The underside and edges of a mains-powered circuit board must be insulated from the earthed steel trough it sits in. Datum: case front, near wall's outer face, case underside.

The trough's inner faces are floor z 0.8, near wall y 0.8, and far wall y 72.7, stepping in to 71.9 above z 27. The board spans x 32–182.8 and y 4.75–70.5 with its underside at z 7; soldered leads reach down to z 5.5. Mains parts end at x 136. Bushes of 5.5 mm diameter rise from the floor at (36.5, 9.5), (36.5, 66) and (122.5, 33).

A cover screw and its collar come through the far wall at x 36.5, z 33.8, and reach in to y 69.5. Small cables lie along the near wall on lances that end at y 3.6, and must stay outside the insulation. A fan ends at x 29, and the insulated lid begins at z 38.5.

The piece goes in before the board. Flame-retardant, 390 V, up to 110 °C nearby, 100,000 a year.

A folded tray of thin film fits where a moulded one would take too much room: only 0.2 mm is left between its near wall and the board's edge. Polycarbonate V0, 0.25 mm thick, is cut on a steel-rule die and folded hot over a form, with 1 mm inner radii.

The tray runs from x 30.5 to 150, so it covers the mains side and 14 mm beyond. Its walls rise to z 38, just under the lid.

The near wall stands at y 4.3, which leaves a 3.5 mm channel for the cables between it and the steel. The far wall's outer face is at y 71.6, 0.3 mm inside the stepped steel.

Three 5.9 mm holes slip over the bushes with 0.2 mm all round and locate the tray. The board then traps it, so no adhesive is needed. The front upper corner of the far wall is cut away below and behind the cover screw, which would otherwise pierce it.

The model, in FreeCAD:

```python
"""Liner."""

import FreeCAD as App
import Part
from FreeCAD import Vector

WIDTH = 73.5
HEIGHT = 40
T = 0.8  # sheet
M3 = 3
M4 = 4
SIDE_SCREW_Z = 33.8
FAR_SCREW_XS = (36.5, 176)
BOARD_SCREWS = [(36.5, 9.5), (36.5, 66), (122.5, 33), (178.5, 9), (178.5, 66)]
BUSHES = {M3: (5.5, 5.2, 4.3), M4: (7, 6.4, 5.5)}  # body, flare and hole; the serrated shank is flared into a countersink
FILM_T, FILM_R, FILM_X = 0.25, 1, (30.5, 150)
LINER_Y, LINER_H = (4.3, 71.6), 38


def block(x, y, z):
    """A box between two values of each axis."""
    return Part.makeBox(x[1] - x[0], y[1] - y[0], z[1] - z[0], Vector(x[0], y[0], z[0]))


def edges_along(shape, axis):
    """The straight edges parallel to an axis."""
    return [e for e in shape.Edges if abs(e.tangentAt(e.FirstParameter).dot(axis)) > 0.999]


def round_bottom(shape, radius):
    """Fillet the two lower edges that run along X."""
    edges = [e for e in edges_along(shape, Vector(1, 0, 0)) if e.CenterOfMass.z < LINER_H / 2]
    return shape.makeFillet(radius, edges)


inside = round_bottom(
    block(FILM_X, (LINER_Y[0] + FILM_T, LINER_Y[1] - FILM_T), (T + FILM_T, LINER_H + 5)),
    FILM_R,
)
liner = round_bottom(block(FILM_X, LINER_Y, (T, LINER_H)), FILM_R + FILM_T).cut(inside)

# room for the cover's screw
screw_room = block((0, FAR_SCREW_XS[0] + 4), (WIDTH - 5, WIDTH), (SIDE_SCREW_Z - 4, HEIGHT + 5))
screw_room = screw_room.makeFillet(1, edges_along(screw_room, Vector(0, 1, 0)))
liner = liner.cut(screw_room)

for x, y in BOARD_SCREWS[:3]:
    bush_hole = Part.makeCylinder(BUSHES[M3][0] / 2 + 0.2, 5, Vector(x, y, 0))
    liner = liner.cut(bush_hole)

result = liner
Part.show(result)
```
